For scrubbing the corners of a pane, a ring carries eight bristle tufts, each 2.28 mm thick, and must rise 4 mm to the glass at z 75.5 before it spins at 200 rpm. It rides on a fixed tube, 7.5 mm across at z 46.5 and 7.1 at z 65.5, above an acetal cam with two opposite quarter-turn ramps at radius 9, whose feet are at z 50.9. Each ramp runs between two stops, which reach up to z 57.5. A return spring, 10.6 mm outside, presses down with 0.6 to 1.1 N on a washer 11 mm across. The spring's upper seat is a fixed collar 11 mm across at z 64.3 to 65.5. A felt ring of 21.6 bore at z 63 to 67 drags on the outside, within a 25.7 mm sleeve, and a plunger tip 14.4 across dips to z 66.5 in the middle. Yearly need: 400,000, working wet.

The ring has to climb before it turns. The felt holds it back through a 22.8 mm barrel, 1.2 mm larger than the felt's bore, so the cam first slides under two round noses of 2.4 mm at radius 9. At the top of the ramps the cam carries it round.

It is moulded in PA6, which slides on acetal without grease and is tough enough for pressed-in tufts. Their holes are 2.2 mm wide and 6 mm deep, at radius 9.7. Below the rim they leave 0.6 to 0.8 mm of wall on either side, so a brittle plastic would split.

The middle is stepped. A bore of 7.7 mm runs on the tube, and a cup of 11.5 to 11.8 mm seats washer and spring at z 53 and clears the collar when the ring is up. Above z 60.5 it opens to 15.6 mm and more for the plunger's tip. A rim of 24.4 mm at the top covers the felt.

The part in CadQuery (millimetres):

```python
"""Brush ring."""

import math
import cadquery as cq

TUBE_D = 7.5
BRUSH_D = 24.4
BRUSH_Z = 69
TUFTS = 8
TUFT_D = 2.2
TUFT_R = 9.7
BRUSH_BARREL_D = 22.8
BRUSH_FOOT = 58.5
TUFT_FOOT = 63
CAM_Z1 = 50.3
CAM_R = 9
CAM_TURN = 90
BRUSH_LIFT = 4
FOLLOWER_D = 2.4
BRUSH_SEAT = 53

r, barrel, nose = BRUSH_D / 2, BRUSH_BARREL_D / 2, FOLLOWER_D / 2
centre = CAM_Z1 + 0.6 + nose * math.hypot(1, BRUSH_LIFT / (CAM_R * math.radians(CAM_TURN)))

# The drag ring rubs on the barrel; the inner cup seats the return spring; two noses ride on the cam
brush = (
    cq.Workplane("XZ")
    .polyline([
        (TUBE_D / 2 + 0.1, 51.3), (6.9, 51.3), (7.05, BRUSH_FOOT), (barrel - 0.05, BRUSH_FOOT),
        (barrel + 0.05, BRUSH_Z - 1.4), (r - 0.02, BRUSH_Z - 1.4), (r, BRUSH_Z), (7.9, BRUSH_Z),
        (7.8, BRUSH_FOOT + 2), (5.9, BRUSH_FOOT + 2), (5.75, BRUSH_SEAT), (TUBE_D / 2 + 0.1, BRUSH_SEAT),
    ])
    .close()
    .revolve(360, (0, 0, 0), (0, 1, 0))
)
follower = (
    cq.Workplane("XZ")
    .moveTo(0, centre - nose)
    .threePointArc((nose * math.sqrt(0.5), centre - nose * math.sqrt(0.5)), (nose, centre))
    .lineTo(nose + 0.08, BRUSH_FOOT)
    .lineTo(0, BRUSH_FOOT)
    .close()
    .revolve(360, (0, 0, 0), (0, 1, 0))
)
brush = brush.union(follower.translate((CAM_R, 0, 0))).union(follower.translate((-CAM_R, 0, 0)))

result = (
    brush.faces(">Z")
    .workplane(origin=(0, 0, BRUSH_Z))
    .polarArray(TUFT_R, 0, 360, TUFTS)
    .hole(TUFT_D, BRUSH_Z - TUFT_FOOT)
)
```
